In a robot's second arm, the upper nut of a ball screw spline turns in a flanged bearing: 66 mm body, 86 mm flange, six M5 screws on a 75 mm circle. Design the part that holds this bearing in line with the lower nut. Measured from the shaft's axis toward the elbow, the arm's frame offers posts with M5 threads at x 24, y ±48.5 and x 46, y ±49, and 4 mm dowels at x 35, y ±49. The bearing flange's seat lies 13 mm above the posts.

A wheel of 108 mm turns about x 100 and reaches 1 mm above the posts; it can be slid 2 mm either way along x to tension its belt. The arm's cover leaves 54 mm round the axis in front and 60 mm to either side farther back, and it needs two M4 threads at x 56, y ±54. The nut pushes up or down with up to 1,000 N. 1,500 a year.

What counts is that both nuts stay on one line, so bore and dowel holes are machined in one set-up. I mill the holder from 6061-T6 plate; the shape is flat, and a casting would need the same cuts anyway.

It is 13 mm thick, the height from posts to seat. The nut hangs out in front of the posts: 1,000 N about 18 mm ahead of their edge gives 18 N m, and the two strips beside the bore carry that at roughly 13 MPa. The plate is therefore strong. It is stiff as well: taken as a cantilever over those 18 mm, it sags only about 0.0045 mm, shear included. What could take the nuts out of line is its tilt, and that is about 0.26 mm in a metre, where ball screw makers commonly allow 0.5.

One dowel hole is round. The other is a slot along the line between them, so it only stops rotation and doesn't fight the spacing. The outline follows the cover, 52.5 mm round the nose. A 57 mm radius bite at the rear keeps 3 mm from the wheel, and still 1 mm when the wheel is slid fully toward the shaft. Screw heads sink 5.5 mm into the top, and the cover's two threads are tapped beside them.

The model, in CadQuery:

```python
"""Nut holder."""

import math
import cadquery as cq

L2 = 450
CLEAR = {3: 3.4, 4: 4.5, 5: 5.5, 6: 6.6, 8: 9.0, 10: 11.0}
COUNTERBORE = {3: 6, 4: 8, 5: 9, 6: 11}
DRILL_POINT = 140
LEAD_IN = 0.5
SLIP_PLAY = 0.02


def both_sides(*spots):
    return [(x, side * y) for x, y in spots for side in (-1, 1)]


NOSE_R = 61
COVER_SCREWS = both_sides((-394, 54), (33, 66))
RIM = 70
LUG = 83
NUT_D = 66
HOLDER_T, HOLDER_REAR, HOLDER_SINK, HOLDER_GAP = LUG - RIM, -387, 5.5, 3
DOWEL, DOWEL_DEPTH, DOWEL_SLIDE = 4, 8.5, 1
HOLDER_SCREWS, HOLDER_DOWELS = both_sides((-426, 48.5), (-404, 49)), both_sides((-415, 49))
IDLER_X = -350
IDLER_GUIDE = 108


def slope(degrees):
    return math.tan(math.radians(degrees))


def dowel_hole():
    """Reamed H7 in a drilled hole, into +z."""
    r, core, end = DOWEL / 2, DOWEL / 2 - 0.1, DOWEL_DEPTH + 1.5
    return (
        cq.Workplane("XZ")
        .polyline([
            (0, 0), (r, 0), (r, DOWEL_DEPTH), (core, DOWEL_DEPTH),
            (core, end), (0, end + core / slope(DRILL_POINT / 2)),
        ])
        .close()
        .revolve(360, (0, 0, 0), (0, 1, 0))
    )


def holder_body():
    """Origin: the shaft's axis."""
    r, rear = NOSE_R - 8.5, HOLDER_REAR + L2
    lean = math.asin(9 / (rear + 20))
    s, c = math.sin(lean), math.cos(lean)
    half_width = (r + rear * s) / c
    return (
        cq.Workplane("XY")
        .moveTo(-r * s, r * c)
        .threePointArc((-r, 0), (-r * s, -r * c))
        .lineTo(rear, -half_width)
        .lineTo(rear, half_width)
        .close()
        .extrude(HOLDER_T)
        .edges("|Z and >X")
        .fillet(3)
        .faces(">Z")
        .workplane(origin=(0, 0, 0))
        .pushPoints([(L2 + IDLER_X, 0)])
        .circle(IDLER_GUIDE / 2 + HOLDER_GAP)
        .cutThruAll()
    )


def from_shaft(spots):
    return [(x + L2, y) for x, y in spots]


def dowel_slot():
    """The second dowel only clocks the holder."""
    across = DOWEL + SLIP_PLAY
    return (
        cq.Workplane("XY")
        .pushPoints(from_shaft(HOLDER_DOWELS)[1:])
        .slot2D(DOWEL_SLIDE + across, across, 90)
        .extrude(DOWEL_DEPTH)
    )


holder = (
    holder_body()
    .faces(">Z").workplane(origin=(0, 0, 0))
    .hole(NUT_D)
    .faces(">Z").edges(cq.selectors.NearestToPointSelector((0, 0, HOLDER_T)))
    .chamfer(LEAD_IN)
    .faces(">Z").workplane(origin=(0, 0, 0))
    .pushPoints(from_shaft(HOLDER_SCREWS))
    .cboreHole(CLEAR[5], COUNTERBORE[5], HOLDER_SINK)
    .faces(">Z").workplane(origin=(0, 0, 0))
    .polarArray(75 / 2, 30, 360, 6)
    .hole(5)
    .faces(">Z").workplane(origin=(0, 0, 0))
    .pushPoints(from_shaft(COVER_SCREWS[:2]))
    .hole(4)
    .cut(dowel_hole().translate((*from_shaft(HOLDER_DOWELS)[0], 0)))
    .cut(dowel_slot())
)

result = holder
```
